Each track wheel of a small robot turns on a pair of ball bearings. This part keeps their inner rings apart; on the driven axles a second one stands between the outer bearing and the pulley's hub.
- Bearings: 8 × 16 × 5 mm, inner ring 10.6 mm outside.
- Shaft: 7.99 mm.
- A sleeve between the outer rings has an 11.2 mm bore and is 3 mm long. The inner rings must stand equally far apart, or the balls are loaded sideways.
- An M3 screw in the axle's end clamps the stack with up to 1,000 N.
- 1,200 a year.

The length matters most: 3 mm, the same as the sleeve, so the clamp force passes from ring to ring and not through the balls. The part is turned and reamed from 303 bar, and the parted end is faced in a collet to bring both ends true.

The outside is 10.5 mm. That backs nearly the whole inner ring (10.6 mm) and stays 0.35 mm clear of the sleeve. The bore is 8.1 mm, so it slides over the shaft and leaves the centring to the bearings. Both ends of the bore have a 0.3 mm chamfer to lead the shaft in.

The smallest end face runs from 8.7 to 10.5 mm, which is 27 mm². 1,000 N puts 37 MPa on it, low for this steel.

The model, in CadQuery:

```python
"""Bearing spacer."""

import cadquery as cq

LEAD = 0.3  # lead-in chamfer of bores and shafts
BEARING = (8, 16, 5, 10.6)
AXLE_D = BEARING[0]
COLLAR_D = 10.5
SPACER = 3

SPACER_BORE = AXLE_D + 0.1


def make_bearing_spacer():
    r = SPACER_BORE / 2
    return (
        cq.Workplane("XZ")
        .polyline([
            (r + LEAD, 0),
            (COLLAR_D / 2, 0),
            (COLLAR_D / 2, SPACER),
            (r + LEAD, SPACER),
            (r, SPACER - LEAD),
            (r, LEAD),
        ])
        .close()
        .revolve(360, (0, 0, 0), (0, 1, 0))
    )


result = make_bearing_spacer()
```
